Design the joint that holds a drone's spray lance to its landing legs.

1. The leg is a 25 mm tube that leans 20 degrees from upright. The lance's tube, 22 mm, runs level and square to the plane in which the leg leans.
2. At the lance's height the two axes are 31.8 mm apart, measured level, on the side to which the leg leans.
3. Both tubes are finished and must not be drilled. The joint is slid on from the leg's end and set along the leg at assembly.
4. The front joint carries about 25 N at rest. Allow 100 N for hard landings, and 3 N along the lance from the jet.
5. Wash water and sun.
6. 480 a year, with no money for a mould.

The two tubes cross square, whatever the lean, so a milled clamp would need no angled set-up if its block and ears were turned with the leg. It would still take several set-ups for the crossed bores, the slits and the bolt holes, and a mould would need crossed cores. Nylon powder printing needs neither, and PA12 stands the wet. Sun makes plain PA12 brittle in time, so the clamp must be printed in powder that is black throughout.

Each tube gets a split ring: 25.2 mm bore and 22 mm long for the leg, 22.2 mm bore and 18 mm long for the lance. A 1.5 mm slit and an M4 bolt close each ring, so the tubes stay undrilled and the clamp can be set before it is tightened. The two bolts are separate, so the lance can come out while the clamp keeps its place on the leg. The lower mouth of the leg's bore and both mouths of the lance's are chamfered to slide on easily.

A block, 18 mm wide and 14 mm high, joins the rings. At 100 N the moment is 100 × 31.8 = 3.2 N m, over 588 mm³ about 5 MPa. PA12 bears some 45 MPa.

The part in build123d (millimetres):

```python
"""Lance clamp."""

import math
from build123d import *

ON_BASE = (Align.CENTER, Align.CENTER, Align.MIN)
ADD, CUT = Mode.ADD, Mode.SUBTRACT
UP = (0, 0, 1)
DOWN = (0, 0, -1)
OUT = (1, 0, 0)
LEFT = (0, 1, 0)
RIGHT = (0, -1, 0)
BOTH = (-1, 1)
CLEAR = {2.5: 2.9, 3: 3.4, 4: 4.5, 5: 5.5, 6: 6.6, 8: 8.4}


def sin(a):
    return math.sin(math.radians(a))


def cos(a):
    return math.cos(math.radians(a))


LEAD_IN = 0.5
SLIT = 1.5
SKID_X = 357
SKID_Z = 20
LEG_D = 25
LEG_LEAN = 20
PINCH_W = 14
FEED_X = -212
LANCE_Z = 331
FEED_D = 22
CLAMP_S = (LANCE_Z - SKID_Z) / cos(LEG_LEAN)
FEED_OFFSET = FEED_X + SKID_X - CLAMP_S * sin(LEG_LEAN)


def outline(points):
    """A face through (x, y) or (x, y, corner radius)."""
    with BuildSketch(mode=Mode.PRIVATE) as sketch:
        with BuildLine():
            Polyline(*[p[:2] for p in points], close=True)
        make_face()
        for x, y, r in (p for p in points if len(p) == 3):
            fillet(sketch.vertices().sort_by_distance((x, y, 0))[0], r)
    return sketch.sketch


def plan(points, z0, z1, mode=ADD):
    """An outline in x and y, from z0 to z1."""
    extrude(Plane.XY.offset(z0) * outline(points), z1 - z0, dir=UP, mode=mode)


def rod(at, along, d, length, mode=ADD):
    with Locations(Plane(at, z_dir=along)):
        Cylinder(d / 2, length, align=ON_BASE, mode=mode)


def slab(x, y, z, r=0, mode=ADD):
    """A block between pairs of x, y and z, with upright corners of radius r."""
    plan([(x[i], y[j], r) if r else (x[i], y[j]) for i, j in ((0, 0), (1, 0), (1, 1), (0, 1))], *z, mode)


def lead_in(at, along, d):
    """Chamfers the mouth of a bore."""
    with Locations(Plane(at, z_dir=along)):
        Cone(d / 2 + LEAD_IN, d / 2 - LEAD_IN, 2 * LEAD_IN, align=ON_BASE, mode=CUT)


def frame(at, z, x=None):
    return Plane(at, x_dir=x, z_dir=z).location


LEG_WAY = (sin(LEG_LEAN), 0, cos(LEG_LEAN))


def leg_sleeve(d, length, mode=ADD):
    rod(Vector(LEG_WAY) * (-length / 2), LEG_WAY, d, length, mode)


LEANED = Rot(0, LEG_LEAN, 0)
PINCHES = [LEANED * frame((0, LEG_D / 2 + 8.5, 0), OUT, LEFT), frame((FEED_OFFSET, 0, -FEED_D / 2 - 8.5), OUT, DOWN)]  # z along the bolt, x away from the tube

with BuildPart() as part:
    leg_sleeve(LEG_D + 7, 22)
    slab((0, FEED_OFFSET), (-9, 9), (-8, 6))
    rod((FEED_OFFSET, 9, 0), RIGHT, FEED_D + 7, 18)
    with Locations(*PINCHES):
        with Locations((-4, 0)):
            Box(18, 14, PINCH_W)
        Box(30, 30, SLIT, mode=CUT)
        Cylinder(CLEAR[4] / 2, PINCH_W, mode=CUT)
    leg_sleeve(LEG_D + 0.2, 60, CUT)
    rod((FEED_OFFSET, 10, 0), RIGHT, FEED_D + 0.2, 20, CUT)
    lead_in(Vector(LEG_WAY) * -11, LEG_WAY, LEG_D + 0.2)
    for s in BOTH:
        lead_in((FEED_OFFSET, s * 9, 0), (0, -s, 0), FEED_D + 0.2)

result = part.part
```
